In a screw-driven lifting unit, a carriage slides down two 12 mm rods. This part sits round a rod and ends the carriage's travel at the bottom.

- Rod: 12 mm diameter, upright, standing on a flat steel base. Datum: the base's top face.
- The carriage's flat plastic underside must stop at 22 mm. Its hole for the rod is 12.3 mm.
- The base reaches at least 11 mm from the rod's axis.
- The drive can push down with 650 N at 15 mm/s. Assume that one stop may have to take it all.
- The part must not scratch the rod or need grease.
- Two are used in each unit, and 1,200 a year in all.

This is a spacer that works in compression, so a plain length of tube does the job. I saw it 22 mm long from acetal and tumble it to take off the burrs. Acetal is kind to the rod and needs no lubricant.

The 13 mm bore leaves 0.5 mm all round the rod, so the tube drops over it and needs no fixing; the base and the carriage keep it in place. The outside is 16 mm, which stays on the base with 3 mm to spare at its nearest edge.

The ring's area is π/4 × (16² − 13²) = 68 mm². With the whole 650 N on one stop the pressure is 9.5 MPa, a small part of what acetal bears.

The part in FreeCAD (millimetres):

```python
"""Carriage stop."""

import FreeCAD as App
import Part
from FreeCAD import Vector

HEIGHT = 385
PIN_GIVE = 64
PIN_L = 195
PIN_FLANGE = 45
PIN_Z = HEIGHT - PIN_L
CARRIAGE = (88, PIN_FLANGE, 16)
CARRIAGE_Z = PIN_Z - PIN_GIVE - CARRIAGE[2]
LIFT_FOOT = 88


def tube(outside, bore, length):
    piece = Part.makeCylinder(outside / 2, length)
    return piece.cut(Part.makeCylinder(bore / 2, length))


STOP_TUBE = (16, 13)

result = tube(*STOP_TUBE, CARRIAGE_Z - LIFT_FOOT)
Part.show(result)
```
